Two cores sit end to end on a servo motor's shaft and carry its magnets; I want one design for both, 40,000 a year.

The shaft's seat is 17.025 across and 34 long for the pair. One straight key, 3 wide, runs under both; its top is at radius 9.7. Each core carries eight arc magnets, 17 long and 10.5 wide, whose inner faces lie on radius 13.8 with 0.05 of glue beneath. They must be spaced evenly without a fixture.

The two rows of magnets have to stand 7.5° apart, to cancel cogging. Each core passes on half of 3.82 N m. A pole brings 0.13 mWb into each core, which splits to both sides. Speed is up to 5,000 rpm and temperature about 120 °C.

The shape is the same from end to end, with small ribs and a keyway that would cost much cutting. It is pressed from iron powder, sintered, and sized in the bore.

The body is 27.5 mm across and 17 mm long. Eight ribs, 1 mm wide and 0.6 mm high, space the magnets. The 17 mm bore presses onto the shaft with 0.025 mm and has 0.4 mm chamfers to start it.

The keyway's centreline lies 3.75° off the middle of a pole. Turn the second core end over end and its offset points the other way, which gives the 7.5° between the rows from one tool. The keyway is 3.05 mm wide and ends at radius 9.9 mm, 0.2 mm above the key.

The ring is 5.25 mm thick, so half a pole's flux gives 0.065 mWb / (5.25 x 17 mm²) = 0.7 T, and no more than 1 T over the keyway. The iron is far from saturated.

The part in CadQuery (millimetres):

```python
"""Rotor core."""

import cadquery as cq

LEAD_IN = 0.4
CORE_BORE = 17
LAYERS, SHEET = 68, 0.5  # of the stator round the rotor; the cores themselves are solid
STACK_L = LAYERS * SHEET  # the stator's length, and that of the two cores together
POLES = 8
CORE_D = 27.5
CORE_L = STACK_L / 2
CORE_RIB_W, CORE_RIB_H = 1, 0.6
SKEW = 7.5  # between the two rows of magnets
CORE_SLOT_W, CORE_SLOT_TO, CORE_SLOT_R = 3.05, 9.9, 0.4  # keyway, half the skew off a pole; the second core is turned over


def core_slot():
    return (
        cq.Workplane("XY")
        .box(CORE_SLOT_TO, CORE_SLOT_W, CORE_L, centered=(False, True, False))
        .edges("|Z")
        .fillet(CORE_SLOT_R)
        .rotate((0, 0, 0), (0, 0, 1), SKEW / 2)
    )


core = (
    cq.Workplane("XY")
    .circle(CORE_D / 2)
    .extrude(CORE_L)
    .polarArray(CORE_D / 2, 180 / POLES, 360, POLES)
    .rect(2 * CORE_RIB_H, CORE_RIB_W)
    .extrude(CORE_L)
    .faces(">Z")
    .workplane()
    .hole(CORE_BORE)
    .edges(cq.selectors.RadiusNthSelector(0))
    .chamfer(LEAD_IN)
    .cut(core_slot())
)

result = core
```
